- Locks a pulled-out server tray to its slide. Two face each other on every rail, so one piece must serve both ways round.
- Datum: its pivot, a 4 mm stud with a shoulder 2.1 mm long; the nose points along the rail.
- Stop block: end face 25.5 mm from the pivot, lower edge 4.8 mm above it. Coming from the pivot's side it must push the pawl down and pass.
- Rail flange: its bend begins 6.5 mm above the pivot.
- A wire spring pushes up on the lower edge, 13 mm out and 1.7 mm below the pivot.
- Release finger: its face is 2.3 mm out, its top 5 mm below the pivot. It moves 1.4 mm away from the nose, and the block must then be free.
- Load: 200 N along the rail.
- 8,000 a year.

A flat profile works either way up, so one laser-cut piece serves both hands. It is 2 mm thick and turns freely under the 2.1 mm shoulder, with a 4.2 mm hole.

The nose ends 25 mm out and 6.5 mm high. It overlaps the block by 1.7 mm, so 200 N gives 200/(1.7 x 2) = 59 MPa. The push acts above the pivot and turns the nose up against the flange, so the lock tightens under load. C45 hardened to 38 HRC resists wear at that edge, and 5 µm of zinc resists rust.

The upper edge rises gently toward the nose, and the block cams it down in passing. Below the pivot a lug, 4 mm wide, reaches 6.2 mm down to meet the finger. After 0.3 mm of play the finger turns the pawl by about 13°. The nose drops over 5 mm, and nothing then stands higher than the 4.4 mm boss.

The model, in CadQuery:

```python
"""Pawl."""

import cadquery as cq

T = 1  # the rail's sheet, and the inside radius of its bends
RAIL_H = 20
PAWL_V = 1.5
PAWL_T = 2
PAWL_LUG = 2

nose = RAIL_H / 2 - 2 * T - PAWL_V
pawl = (
    cq.Workplane("XY")
    .polyline([
        (-PAWL_LUG, -6.2), (PAWL_LUG, -6.2), (PAWL_LUG, -3.5),
        (14, -1.5), (25, 2.5), (25, nose), (22, nose),
        (-1, 4.3), (-PAWL_LUG, 0),
    ])
    .close()
    .extrude(PAWL_T)
    .union(cq.Workplane("XY").circle(4.4).extrude(PAWL_T))
    .cut(cq.Workplane("XY").circle(4.2 / 2).extrude(PAWL_T))
)

result = pawl
```
